This part closes one side of a tracked robot's hull and carries running gear outside. Positions are x from the hull's middle and z from the ground, in mm.

- Profile corners: (±266, 38), (±303, 75), (±303, 156), (±287, 172).
- Cross members, M5: (±170, 48), (±125, 167), (±289.6, 159.5), (±282.5, 64.4).
- Axles at (±237, 88): a Ø66 bearing spigot passes through, centred by a motor plate behind. Four M5 screws on a 78 circle, at 45°, clamp this part between them.
- Motor plates, M4: (±222, 167). Battery beams, M4: (±67, 71).
- Floor rail, M4: (±32, 47), (±96, 47). A roller carrier lies flat over these screws.
- Roller carrier, 76 wide at its screws, M5: (±28, 66.25), up to 441 N, which acts 34 outside this part's outer face. Belt tensioner, M5: (75, 140), (36.6, 151.3). Both are screwed on from outside, and must come off and go on with the hull closed.
- Grit and stones; four a year.

Nearly everything here is a hole in one plane, so a flat 6061-T6 plate is laser cut, then drilled, countersunk and anodised black.

The motor plates behind it stiffen the axles, so 3 mm is enough. Under the roller carrier's 441 N, two holes bear 441 / (2 x 3 x 6.4) = 11 MPa. Bending asks more: the load acts 35.5 mm from the plate's middle, which makes 441 x 35.5 = 15 700 N mm. If only the carrier's 76 mm of width, less the two holes, takes it all, that is 15 700 / (63.2 x 3² / 6) = 165 MPa, and 6061-T6 yields at 240 MPa or more. Each further millimetre would add about 0.2 kg.

The axle openings are 66.3 mm wide. They clear the spigots, so that only the motor plate centres the bearing housing.

Roller carrier and tensioner must come off and go on when nobody can reach inside. Their holes are 6.4 mm, for self-clinching M5 nuts. The floor rail's four holes are countersunk, because the carrier must lie flat over them. All other screws get clearance holes. The profile's corners are rounded to 4 mm.

The part in FreeCAD (millimetres):

```python
"""Side plate, seen from outside: x runs to the right, y is the height from the ground (the brief's z), and the outer face lies on z = 3."""

import math
import FreeCAD as App
import Part
from FreeCAD import Vector

CLEAR = {2: 2.4, 2.5: 2.9, 3: 3.4, 4: 4.5, 5: 5.5, 6: 6.6, 8: 8.4}
SINK = 2.24  # ISO 10642 head across, in screw diameters
CLINCH_HOLE = {4: 5.4, 5: 6.4}  # for self-clinching nuts
AXLE_X, AXLE_Z = 237, 88  # 116 belt teeth round both wheels and the idler
HULL_X = 303
SKID_Z = 38
DECK_Z = 175
BROW_Z, CHIN_Z = 156, 75  # the upright part of nose and tail
SIDE_T, DECK_T, SKIN_T = 3, 3, 2
FLOOR_Z, FLOOR_T = 40, 3
FLOOR_TOP = FLOOR_Z + FLOOR_T
BAR = 10
FLOOR_BAR_X, DECK_BAR_X = 170, 125
RAIL = (2 * FLOOR_BAR_X - BAR - 1, 12, 8)
RAIL_SIDE_X = (-96, -32, 32, 96)
BROW_SCREW, CHIN_SCREW = 12, 22  # along the slopes, from the upright part
BELT_T = 3
CLEAT_H = 6.5
ROLLER_D = 61.5
IDLER_Z = 162
ROLLER_Z = CLEAT_H + BELT_T + ROLLER_D / 2
BOGIE_MOUNT = (28, 26)
ARM_PIVOT = (75, 140)
ARM_CLAMP = 40
ARM_ANGLE = math.degrees(math.atan2(IDLER_Z - ARM_PIVOT[1], -ARM_PIVOT[0]))
HOUSING_SPIGOT = (66, 5)
HOUSING_PCD = 78
PILLAR_X = 15
PILLAR_ENDS = (FLOOR_TOP - AXLE_Z, DECK_Z - DECK_T - AXLE_Z)
PILLAR_TOP = PILLAR_ENDS[1] - BAR / 2  # a screw through the side plate
BATTERY_NEST = (110, 220, 20)
BATTERY_STOP_NUT = (12, 28)


def polar(radius, angle, centre=(0, 0)):
    return centre[0] + radius * math.cos(math.radians(angle)), centre[1] + radius * math.sin(math.radians(angle))


def ring_of(diameter, count, start=0):
    return [polar(diameter / 2, start + 360 * k / count) for k in range(count)]


def brow(along, depth=0):
    """x and z of a point on the tail's upper slope; the nose is its mirror image."""
    return polar(depth, 225, polar(along, 135, (HULL_X, BROW_Z)))


def chin(along, depth=0):
    return polar(depth, 135, polar(along, 225, (HULL_X, CHIN_Z)))


FLOOR_BARS = [(s * FLOOR_BAR_X, FLOOR_TOP + BAR / 2) for s in (-1, 1)]
DECK_BARS = [(s * DECK_BAR_X, DECK_Z - DECK_T - BAR / 2) for s in (-1, 1)]
END_BARS = [brow(BROW_SCREW, SKIN_T + BAR / 2), chin(CHIN_SCREW, SKIN_T + BAR / 2)]
RAIL_SIDE_SCREWS = [(x, FLOOR_TOP + RAIL[2] / 2) for x in RAIL_SIDE_X]
PILLAR_SIDE_SCREWS = [(s * (AXLE_X - PILLAR_X), AXLE_Z + PILLAR_TOP) for s in (-1, 1)]
BATTERY_STOP_SIDE_SCREWS = [(s * (BATTERY_NEST[0] / 2 + BATTERY_STOP_NUT[0]), FLOOR_TOP + BATTERY_STOP_NUT[1]) for s in (-1, 1)]
HOUSING_SCREWS = ring_of(HOUSING_PCD, 4, 45)
BOGIE_SCREWS = [(s * BOGIE_MOUNT[0], BOGIE_MOUNT[1]) for s in (-1, 1)]
ARM_SCREWS = [ARM_PIVOT, polar(ARM_CLAMP, ARM_ANGLE, ARM_PIVOT)]


def drilled(points, d):
    return [Part.makeCylinder(d / 2, SIDE_T, Vector(x, y, 0)) for x, y in points]


def countersunk(points, d):
    depth = (SINK * d - CLEAR[d]) / 2
    heads = [Part.makeCone(CLEAR[d] / 2, SINK * d / 2, depth, Vector(x, y, SIDE_T - depth)) for x, y in points]
    return drilled(points, CLEAR[d]) + heads


def hull_plate():
    top = DECK_Z - DECK_T
    half = [(HULL_X - CHIN_Z + SKID_Z, SKID_Z), (HULL_X, CHIN_Z), (HULL_X, BROW_Z), (HULL_X - top + BROW_Z, top)]
    points = [Vector(x, z, 0) for x, z in half + [(-x, z) for x, z in half[::-1]]]
    hull = Part.Face(Part.makePolygon(points + points[:1])).extrude(Vector(0, 0, SIDE_T))
    corners = [e for e in hull.Edges if e.BoundBox.ZLength > SIDE_T / 2]
    return hull.makeFillet(2 * SKIN_T, corners)


holes = drilled([*FLOOR_BARS, *DECK_BARS, *[(s * x, z) for s in (-1, 1) for x, z in END_BARS]], CLEAR[5])
holes += drilled([(s * AXLE_X, AXLE_Z) for s in (-1, 1)], HOUSING_SPIGOT[0] + 0.3)
holes += drilled([(s * (AXLE_X - x), AXLE_Z + z) for s in (-1, 1) for x, z in HOUSING_SCREWS], CLEAR[5])  # clamped between bearing housing and motor plate
holes += drilled(PILLAR_SIDE_SCREWS + BATTERY_STOP_SIDE_SCREWS, CLEAR[4])
holes += countersunk(RAIL_SIDE_SCREWS, 4)  # behind the bogie
holes += drilled([(x, ROLLER_Z + z) for x, z in BOGIE_SCREWS] + ARM_SCREWS, CLINCH_HOLE[5])  # for the bogie and the idler's arm

result = hull_plate().cut(holes)
Part.show(result)
```
